A servo motor drives the long axis of a measuring machine, and this part holds it to the end of a granite wall. Datum: the wall's end face, at the middle of its top edge.

- Wall: 220 wide, M8 inserts at ±45, 20 and 50 below the top, 16 deep. A 20 bore for the motor's cable enters 55 below the top, on the middle.
- Motor: axis 31 above the top. 60 flange, 50 spigot, four M5 on a 70 circle, shaft 30 long, 1.45 kg, 3.8 N m at peak.
- Coupling: begins 2 inside the wall's end and needs 10 of shaft.
- Sheet cover: slips over with 217 inside width, its roof's underside 70.5 up. Two M4 screws at ±60, 11.5 out from the wall.
- Bellows: their end frame is taped on, facing the wall, from 56 upward.

The screw's thrust is taken elsewhere. Sixty a year.

The coupling limits the thickness: 30 − 2 − 10 leaves 18 mm at most. I take 16 mm, so the coupling grips 12 mm of shaft. That also gives the motor's M5 screws through threads, and leaves room for the cover's M4 threads in the top edge.

The plate is milled from 6061. The 50 mm spigot bore and the four motor threads are cut in one set-up, because they place the motor in the plate. They do not yet place it on the screw's axis: the M8 screws pass through 9 mm holes, so the plate can sit 0.5 mm off, which is more than a small disc coupling takes. At assembly the plate is therefore shifted, with the M8 screws loose, until the motor's shaft is within 0.05 mm of the screw's axis, and then tightened; the heads lie below the motor and stay in reach. Peak torque is only 3.8 N m, so strength does not decide anything.

It is 215 mm wide, 1 mm inside the cover on each side, and reaches up to the cover's roof. The strip above 56 mm gives the bellows' tape its face. Below, it ends at −72 mm, which leaves 7 mm under the 20 mm cable hole. Four M8 screws sit in counterbores 8 mm deep, so their heads end flush.

The part in CadQuery (millimetres):

```python
"""Front plate."""

import cadquery as cq

PITCH = {2: 0.4, 3: 0.5, 4: 0.7, 5: 0.8, 6: 1, 8: 1.25, 10: 1.5, 12: 1.75, 16: 2, 20: 2.5}
TAP_DRILL = {3: 2.5, 4: 3.3, 5: 4.2, 6: 5, 8: 6.8, 10: 8.5, 20: 17.5}
CLEAR = {3: 3.4, 4: 4.5, 5: 5.5, 6: 6.6, 8: 9, 10: 11, 16: 18}
COUNTERBORE = {4: 8, 5: 10, 6: 11, 8: 15, 16: 42}
WALL = dict(t=220)
MOTOR_LEAD_Z = -55
SCREW_HIGH = 31
MOTOR = dict(spigot=50, holes=35)
PLATE_T = 16
FRONT_CAP = dict(top=72, plate=-72)
SKIN = 1.5
END_BOLTS = [(x, z) for x in (-45, 45) for z in (-20, -50)]  # the wall's M8 inserts, from the middle of its top edge
CAP_SCREW_X, CAP_SCREW_Y = 60, -11.5

FRONT = cq.Workplane("XZ", origin=(0, -PLATE_T, 0))


def tapped(body, m, place, points, depth):
    """Blind threads, drilled two pitches deeper."""
    body = body.copyWorkplane(place).pushPoints(points).hole(m, depth)
    return body.copyWorkplane(place).pushPoints(points).hole(TAP_DRILL[m], depth + 2 * PITCH[m])


def motor_seat(body, z, size=0.5):
    """The spigot's bore and four threads for a 60 mm servo flange, through a plate."""
    # A 45 degree chamfer at the mouth of a bore.
    body = (
        body.copyWorkplane(FRONT)
        .pushPoints([(0, z)])
        .cskHole(MOTOR["spigot"], MOTOR["spigot"] + 2 * size, 90)
    )
    return body.copyWorkplane(FRONT).center(0, z).polarArray(MOTOR["holes"], 45, 360, 4).hole(5)


def end_plate(cap):
    """A plate on the wall's end, which lies at y = 0; its cap slips over it."""
    top = cap["top"] - SKIN
    body = (
        cq.Workplane("XY", origin=(0, -PLATE_T, cap["plate"]))
        .box(WALL["t"] - 2 * (SKIN + 1), PLATE_T, top - cap["plate"], centered=(True, False, False))
        .edges("|Y")
        .fillet(6)
        .copyWorkplane(FRONT)
        .pushPoints(END_BOLTS)
        .cboreHole(CLEAR[8], COUNTERBORE[8], 8)
    )
    place = cq.Workplane("XY", origin=(0, CAP_SCREW_Y, top))
    return tapped(body, 4, place, [(-CAP_SCREW_X, 0), (CAP_SCREW_X, 0)], 9)


plate = end_plate(FRONT_CAP)
plate = motor_seat(plate, SCREW_HIGH)
plate = plate.copyWorkplane(FRONT).pushPoints([(0, MOTOR_LEAD_Z)]).hole(20)

result = plate
```
